Guides a sprung copper-graphite brush that presses upward on a turning copper track. Datum: lower face of the insulating bush that holds it.

- Bush: 33 mm bore; its top 14 mm, up to 52 mm height, is threaded M32 x 1.5. The holder comes in from below and needs a stop at datum.
- Track: at 55 mm.
- Brush: 24.85 mm round (25 nominal), 40 mm long. Its spring is 40 mm long when fitted, and rests on a contact disc 29 mm across.
- A cap with an M32 x 1.5 internal thread closes the lower end, clamps the disc and reaches 13 mm up past it.
- Worn brushes are taken out downward, with the bush and the table left alone.
- The current goes from the brush's pigtail into disc and cap.
- Copper and graphite dust; 800 a year.

Brush and spring stack 80 mm below the track, so the holder must reach down to -25 mm. Its top ends at 52 mm, level with the bush, which leaves 3 mm of brush standing free. That makes 77 mm, bored through at 25 mm, which gives the brush 0.15 mm of play, so it can slide up to the track and drop out below.

I start from 41 mm hexagon brass and turn both ends to 32 mm. What remains of the hexagon is an 8 mm collar: it is the stop against the bush, and a spanner can hold it while the cap is undone. Both ends have 14 mm of M32 x 1.5. The lower shank is 17 mm long, so the cap tightens on the disc with 4 mm still free under the collar.

The wall is 3.5 mm, and about 2.6 mm under the threads, enough for a guide that carries little beyond the spring's force and the cap's tightening. Brass turns cleanly and lets the brush slide. Lead-ins of 0.5 mm at the lower bore help a new brush in.

The part in CadQuery (millimetres):

```python
"""Brush holder."""

import math

import cadquery as cq

LEAD = 0.5  # lead-in of holes and small spigots
BIG_LEAD = 1
TUBE_H = 100
FOOT_T = 20
PAD_T = 16
BASE_T = 16
BODY_H = 450
TOP_T = 16
Z_PAD = FOOT_T + TUBE_H
Z_BASE = Z_PAD + PAD_T
Z_BODY = Z_BASE + BASE_T
Z_TOP = Z_BODY + BODY_H
Z_DECK = Z_TOP + TOP_T
Z_TABLE = 665
TABLE_T = 16
Z_UNDERSIDE = Z_TABLE - TABLE_T
CONTACT_T = 6
Z_CONTACT = Z_UNDERSIDE - CONTACT_T
BRUSH_D = 25
BRUSH_L = 40
BRUSH_OUT = 3
SPRING_L = 40
Z_SPRING = Z_CONTACT - BRUSH_L - SPRING_L
BUSH_L = 30
BUSH_H = Z_CONTACT - BRUSH_OUT - Z_DECK
HOLDER_D = 32
HOLDER_AF = 41
HOLDER_COLLAR = 8
Z_HOLDER = Z_DECK - BUSH_L
HOLDER_H, HOLDER_L = BUSH_L + BUSH_H, Z_HOLDER - Z_SPRING
HOLDER_UPPER_SHANK = [(HOLDER_D / 2 - BIG_LEAD, HOLDER_H), (HOLDER_D / 2, HOLDER_H - BIG_LEAD), (HOLDER_D / 2, 0)]
HOLDER_LOWER_SHANK = [(HOLDER_D / 2 - BIG_LEAD, -HOLDER_L), (HOLDER_D / 2, BIG_LEAD - HOLDER_L), (HOLDER_D / 2, -HOLDER_COLLAR)]
HOLDER_BORE = [(BRUSH_D / 2 + LEAD, -HOLDER_L), (BRUSH_D / 2, LEAD - HOLDER_L), (BRUSH_D / 2, HOLDER_H)]


def outline(points, plane="XZ"):
    """A closed outline through the points; on XZ it is the half section of a turned piece."""
    return cq.Workplane(plane).polyline(points).close()


shank = outline(
    [(0, -HOLDER_L), (0, HOLDER_H), *HOLDER_UPPER_SHANK, *HOLDER_LOWER_SHANK[::-1]]
).revolve(360, (0, 0, 0), (0, 1, 0))
bore = outline([(0, -HOLDER_L), *HOLDER_BORE, (0, HOLDER_H)]).revolve(360, (0, 0, 0), (0, 1, 0))

holder = (
    cq.Workplane("XY")
    .polygon(6, HOLDER_AF / math.cos(math.pi / 6))
    .extrude(-HOLDER_COLLAR)
    .union(shank)
    .cut(bore)
)

result = holder
```
